Please design the floor of the hub for a six-rotor seed-sowing drone. It ties the lower ends of six arms together.

All sizes are from the hub's vertical axis. The arms stand on the floor every 60°, each on a 5 mm thick web whose lower edge runs from radius 69 to 154. From that edge two keys point down, 18 mm long, 5 mm thick and 5 mm high with 0.5 mm lead-ins, centred at radii 99.5 and 133.5. An M4 screw comes up from below between them, at 116.5, into a nut in the web.

At full thrust each arm pulls outward with 313 N, and the screws must not carry that. The floor also bears 4 kg of batteries. A seed bottle's 48 mm neck passes down through the middle. The drone works in damp air, and every gram costs seed. We build 30 a year.

The floor has to hold six outward pulls in its own plane, so a flat disc of 5 mm birch plywood does the job. Paint seals it against the damp air. A laser cuts it without tooling and leaves the square corners that the keys need.

Each key gets a closed mortise, 5 mm wide and 17.95 mm long. That is 0.05 mm shorter than the key, a light press, so the wood takes the load before the screw can. With a 0.5 mm lead-in on the keys, the pressure on their ends is 313 / (2 × 4.5 × 5) = 7 MPa. The disc is 308 mm across, which leaves 11.5 mm of wood outside the outer mortise.

An 85 mm hole clears the neck by 18.5 mm all round. Six windows between radii 69 and 127 take out about 60 g. They leave a 50 mm spoke under each web, a 27 mm rim that joins the spokes, and 7 mm radii in the corners. The six screw holes are 4.5 mm.

The part in CadQuery (millimetres):

```python
"""Bottom plate."""

import cadquery as cq

SHEET = 5  # each lot is gauged, and this size set to it
KEY_GRIP = 0.05  # in the hub, a mortise is as wide as the sheet and this much shorter than its key: a light press
HOLE = 4.5  # ISO 273 clearance for M4
ARMS = 6
HUB_R = 154
NECK_HOLE = 85  # passes the bottle's neck
WINDOW_IN_R, WINDOW_OUT_R, WINDOW_CORNER = 69, 127, 7
SPOKE_W = 50
PLATE_SCREW_R = 116.5
PLATE_KEY, PLATE_KEY_PITCH = 18, 34  # one on each side of the screw


def mortise(plate, radius, length):
    """Cut the tight slots for keys that lie along the arms: each bears on both ends and both cheeks."""
    return plate.polarArray(radius, 0, 360, ARMS).rect(length - KEY_GRIP, SHEET).cutThruAll()


plate = cq.Workplane("XY").circle(HUB_R).circle(NECK_HOLE / 2).extrude(SHEET)
for side in (-1, 1):
    plate = mortise(plate, PLATE_SCREW_R + side * PLATE_KEY_PITCH / 2, PLATE_KEY)

windows = cq.Workplane("XY").circle(WINDOW_OUT_R).circle(WINDOW_IN_R).extrude(SHEET)
spokes = cq.Workplane("XY").rect(2 * HUB_R, SPOKE_W).extrude(SHEET)
for i in range(ARMS // 2):
    windows = windows.cut(spokes.rotate((0, 0, 0), (0, 0, 1), i * 360 / ARMS))
windows = windows.edges("|Z").fillet(WINDOW_CORNER)

plate = plate.cut(windows)
plate = plate.polarArray(PLATE_SCREW_R, 0, 360, ARMS).circle(HOLE / 2).cutThruAll()

result = plate
```
